- Shares out a sprayer's pump flow to two boom sections, a stirring branch and a pressure regulator, and feeds a gauge and a sensor.
- Zero: the tray's top, at the block's mid-length; x lengthwise, z up.
- Tray holes for M5 at x -15 and 60.
- Pump hose arrives from the inner side, which is +y, at x -41, z 30.
- A cover on the outer side has openings for the gauge at x 39, z 52, and for the regulator's knob at x -90, z 52. The knob lies 15 mm beyond the port's face.
- Fittings: taper threads, R1/2 for inlet, regulator and sections; R1/4 for gauge, sensor and branch. They need up to 16 mm of thread.
- Each section has a flow meter in the block, and its valve upright on top of that. The valve sweeps a 33 mm radius when screwed in, the meter 26; both bodies are 32 mm across, the sensor's 18.
- 6 bar. Crop chemicals. 50 a year.

Six bar and crop chemicals suit acetal, which doesn't corrode and cuts cleanly. A piece of bar, drilled and tapped in a jig, needs no mould for 50 a year.

The block is 150 × 34 × 70 mm. Its end face lies at x -75, which puts the regulator's knob at -90. One 14 mm gallery at z 52 runs in from that end and stops 10 mm short of the other, so it needs no plug. A 12 mm riser joins it to the inlet at z 30.

The section ports are at x -41 and 13. A valve's 33 mm sweep plus its neighbour's 16 mm makes 49, within the 54 mm pitch. The sensor at x 57 clears in the same way: 33 + 9 = 42, within 44.

Beside an R1/2 thread 6.5 mm of wall remains. At 6 bar that is about 1 MPa, before the taper's own wedging. The wedging is the larger load: each turn past hand-tight widens the thread by 1.814 / 16 = 0.11 mm, or 0.54%, which at acetal's 2800 MPa is up to 15 MPa. Two turns make 30 MPa. The smaller R1/4 thread is strained more: 1.337 / 16 = 0.084 mm is 0.64%, up to 18 MPa a turn and 36 MPa in two. That is about half of acetal's yield strength, so no fitting may go further.

The ports are threaded 16 mm deep, but gallery and riser cut into the thread from 11 mm on, and from 10 mm at the gauge and branch. The joint seals nearer the mouth, where the taper wedges first.

The tap drills are 18.6 and 11.4 mm, because Rp threads have cores of 18.63 and 11.45 mm. The drills for G threads, 19 and 11.8 mm, would leave them about 0.2 mm shallow just where they must seal. Two blind M5 threads from below hold the block and stay well clear of the liquid.

The part in CadQuery (millimetres):

```python
"""Manifold."""

import cadquery as cq

X, Y, Z = cq.Vector(1, 0, 0), cq.Vector(0, 1, 0), cq.Vector(0, 0, 1)
SIDES = (-1, 1)
SHEET = 3.04
PITCH = {3: 0.5, 4: 0.7, 5: 0.8, 6: 1, 8: 1.25, 10: 1.5}
R12, R14 = 20.955, 13.157  # ISO 7-1, 1/2 and 1/4: taper R spigots in Rp ports
PORT_THREAD = 16
BAY_Z = 461
BAY = (276, 200)
BAY_FLOOR = BAY_Z - BAY[1] / 2
FOOT_H = 10
TRAY_UNDER = BAY_FLOOR + FOOT_H
TRAY_TOP = TRAY_UNDER + SHEET
LINE_Z = TRAY_UNDER + 33
MANIFOLD = (150, 34, 70)
VALVE_XS, GAUGE_X, SENSOR_X, MANIFOLD_SCREWS = (-41, 13), 39, 57, (-15, 60)  # each fitting can be turned in beside its neighbours
GALLERY_Z, GALLERY_D, GALLERY_L, INLET_Z, RISER_D, BLOCK_THREAD = 52, 14, 140, LINE_Z - TRAY_TOP, 12, 15


def bore(body, starts, way, d, depth):
    for start in starts:
        body = body.cut(cq.Workplane(cq.Plane(start, normal=way)).circle(d / 2).extrude(depth))
    return body


HALF_INCH, QUARTER_INCH = (R12, 18.6), (R14, 11.4)  # Rp ports: thread, tap drill
MANIFOLD_PORTS = [  # mouth, way in, port, the tap drill's depth
    ((-MANIFOLD[0] / 2, 0, GALLERY_Z), X, HALF_INCH, 20),
    *[((x, 0, MANIFOLD[2]), -Z, HALF_INCH, MANIFOLD[2] - GALLERY_Z + 3) for x in VALVE_XS],
    ((SENSOR_X, 0, MANIFOLD[2]), -Z, QUARTER_INCH, MANIFOLD[2] - GALLERY_Z),
    *[((GAUGE_X, s * MANIFOLD[1] / 2, GALLERY_Z), Y * -s, QUARTER_INCH, MANIFOLD[1] / 2 + 1) for s in SIDES],  # the gauge, and the agitator's branch
    ((VALVE_XS[0], MANIFOLD[1] / 2, INLET_Z), -Y, HALF_INCH, MANIFOLD[1] / 2 + 3)]


def tap_block(body, ports, screws):
    for mouth, way, (d, core), deep in ports:
        body = bore(body, [mouth], way, core, deep)
        body = bore(body, [mouth], way, d, PORT_THREAD)
    body = bore(body, screws, Z, 5, BLOCK_THREAD)
    return bore(body, screws, Z, 5 - PITCH[5], BLOCK_THREAD + 3)


p = cq.Workplane("XY").box(*MANIFOLD, centered=(True, True, False))
p = bore(p, [(-MANIFOLD[0] / 2, 0, GALLERY_Z)], X, GALLERY_D, GALLERY_L)
p = bore(p, [(VALVE_XS[0], 0, MANIFOLD[2])], -Z, RISER_D, MANIFOLD[2] - INLET_Z + 3)
p = tap_block(p, MANIFOLD_PORTS, [(x, 0, 0) for x in MANIFOLD_SCREWS])

result = p
```
